A low box carries a robot's slewing turret, and this is its side wall. One design must serve both sides, the second one turned half round; 40 a year.

Datum: the middle of the wall's length, at its lower edge. The wall fills the 64 mm between a base plate and a 6 mm top plate. Both have 4.5 mm holes at 88 mm either side of the middle, 4 mm in from the box's outer face. The box is 204 mm long. The end walls, 8 mm thick, butt against this wall's inner face at both ends, flush with them, and are sealed there.

We also need an inspection hole that an M6 screw can close, 74 mm toward one end and 11 mm up. Slewing at peak torque loads the wall with about 300 N along its length. Weight matters.

The plates above and below are held by screws that enter the wall's edges, so the edges need thickness and the middle does not. I cut the wall from 8 mm 6061-T6 plate, 204 × 64 mm, and tap M4 holes 12 mm deep into both long edges at ±88 mm. The 300 N is shared by two screws at each edge, 150 N apiece.

From inside, a pocket 146 × 52 mm and 6 mm deep leaves a 2 mm skin framed by 6 mm rails. It removes 43% of the weight.

The pocket sits 7 mm off centre. That leaves 36 mm of full thickness at the end with the inspection hole, so the M6 thread has all 8 mm to hold in, and 22 mm at the other end. Both ends stay flat where the end walls butt and seal.

CAD program (build123d, mm):

```python
"""Slew side wall."""

from build123d import *

PITCH = {3: 0.5, 4: 0.7, 5: 0.8, 6: 1, 8: 1.25, 12: 1.5, 16: 1.5}  # M12 and M16 are gland threads to EN 60423
DECK_Z = 219
BASE_T = 3
SLEW_HALF = 102
SLEW_TOP = 292
TOP_T = 6
WALL_T = 8
POCKET, POCKET_R = 6, 8.5  # lightens the walls from inside
WALL_Z = DECK_Z + BASE_T
WALL_H = SLEW_TOP - TOP_T - WALL_Z
SIDE_TAPS = 88
PLUG_AT = (-74, 11)
X, Y, Z = Vector(1, 0, 0), Vector(0, 1, 0), Vector(0, 0, 1)
ABOVE, BELOW = (Align.CENTER, Align.CENTER, Align.MIN), (Align.CENTER, Align.CENTER, Align.MAX)


def facing(x, y, z, way, x_dir=None):
    """A place whose z axis points that way: out of a hole, or to a screw's head."""
    return Plane((x, y, z), x_dir=x_dir, z_dir=way).location


def drilled(places, d, depth):
    with Locations(*places):
        Cylinder(d / 2, depth, align=BELOW, mode=Mode.SUBTRACT)


def tapped(places, d, depth):
    """Blind threads, drilled three pitches deeper."""
    drilled(places, d, depth)
    drilled(places, round(d - PITCH[d], 1), depth + 3 * PITCH[d])


def pocket(place, w, h, deep=POCKET, r=POCKET_R):
    with BuildSketch(Plane(place)) as floor:
        RectangleRounded(w, h, r)
    extrude(floor.sketch, -deep, mode=Mode.SUBTRACT)


def wall_taps(spots):
    tapped([facing(x, y, z, way) for x, y in spots for z, way in ((0, -Z), (WALL_H, Z))], 4, 12)


with BuildPart() as wall:
    Box(WALL_T, 2 * SLEW_HALF, WALL_H, align=ABOVE)
    pocket(facing(-WALL_T / 2, 7, WALL_H / 2, -X, Y), 2 * SIDE_TAPS - 30, WALL_H - 12)
    wall_taps([(0, -SIDE_TAPS), (0, SIDE_TAPS)])
    drilled([facing(WALL_T / 2, *PLUG_AT, X)], 6, WALL_T)

result = wall.part
```
